In a wheel hub, greased gears sit next to a motor and brake that must stay dry. Please design the wall between them; it turns with the wheel at 75 rpm.

Zero is the tyre's middle, in mm. The shell's bore is 174, with a rib of 156 bore whose face is at −13. The ring gear's face is at −19, and its six M4 screws, on a 164 circle, pass through your part and clamp it against the rib. The planets end at −19. On the motor side, the rotor and its screw heads reach −13 out to radius 76. The rotor's nose, 35 in diameter, runs through the middle at 375 rpm the other way, in a 35 × 42 × 4 lip seal. A 2 mm O-ring seals the outside.

The screws pass 80 N m from gear to shell. Yearly need: 60.

Gears and rotor leave 6 mm between them, and both turn against this wall. I make the web 4 mm thick, from −18 to −14, which gives 1 mm of air on each side and is just the seal's width. The rim keeps the full 6 mm, so that ring gear and rib clamp it hard.

Flat faces and a true bore call for turning, in 6061. The seal's 42 mm bore and the rim come from one chucking, since they set how true the lip runs. At 450 rpm between wall and nose, the lip rubs at 0.8 m/s, which is easy for rubber.

The O-ring's groove is 1.5 mm deep in the 173.9 mm rim, and squeezes the 2 mm cord by about a fifth. Six 4.5 mm holes pass the screws. The 80 N m comes to 163 N a screw, which the clamped faces carry by friction.

CAD program (CadQuery, mm):

```python
"""Partition. Clamped between the shell's rib and the ring gear."""

from math import hypot
import cadquery as cq

CLEAR = {3: 3.4, 4: 4.5, 5: 5.5, 6: 6.6, 8: 9, 10: 11}  # clearance holes
GEAR_Z, SUN_Z = (-33, -19), (-33, -18)
GREASE_SEAL, RIB_R, RIB_Z = (42, 35, 4), 78, (-13, -2)
RING_SCREWS = 6
RING_SCREW_R = 82
PARTITION_Z = (SUN_Z[1], SUN_Z[1] + GREASE_SEAL[2])
PARTITION = [(GREASE_SEAL[0] / 2, PARTITION_Z[0], 0.3), (RIB_R, PARTITION_Z[0]), (RIB_R, GEAR_Z[1]), (86.97, GEAR_Z[1], 0.5), (86.97, RIB_Z[0], 0.8), (RIB_R, RIB_Z[0]),
             (RIB_R, PARTITION_Z[1]), (GREASE_SEAL[0] / 2, PARTITION_Z[1], 0.3)]
PARTITION_GROOVE = (85.45, GEAR_Z[1] + 1.5, 2.7)  # for the O-ring


def chamfered(outline):
    """The corners of a half section, with its chamfers worked in."""
    points = []
    for before, (r, z, *size), after in zip(outline[-1:] + outline, outline, outline[1:] + outline[:1]):
        for other in (before, after) if size else ():
            step = size[0] / hypot(other[0] - r, other[1] - z)
            points.append((r + (other[0] - r) * step, z + (other[1] - z) * step))
        points += [] if size else [(r, z)]
    return points


groove_r, groove_z, groove_width = PARTITION_GROOVE
groove = (
    cq.Workplane("XY", origin=(0, 0, groove_z))
    .circle(groove_r + 3)
    .circle(groove_r)
    .extrude(groove_width)
)

screw_holes = (
    cq.Workplane("XY")
    .polarArray(RING_SCREW_R, 0, 360, RING_SCREWS)
    .circle(CLEAR[4] / 2)
    .extrude(GEAR_Z[1])
)

partition = (
    cq.Workplane("XZ")
    .polyline(chamfered(PARTITION))
    .close()
    .revolve(360, (0, 0, 0), (0, 1, 0))
    .cut(groove)
    .cut(screw_holes)
)

result = partition
```
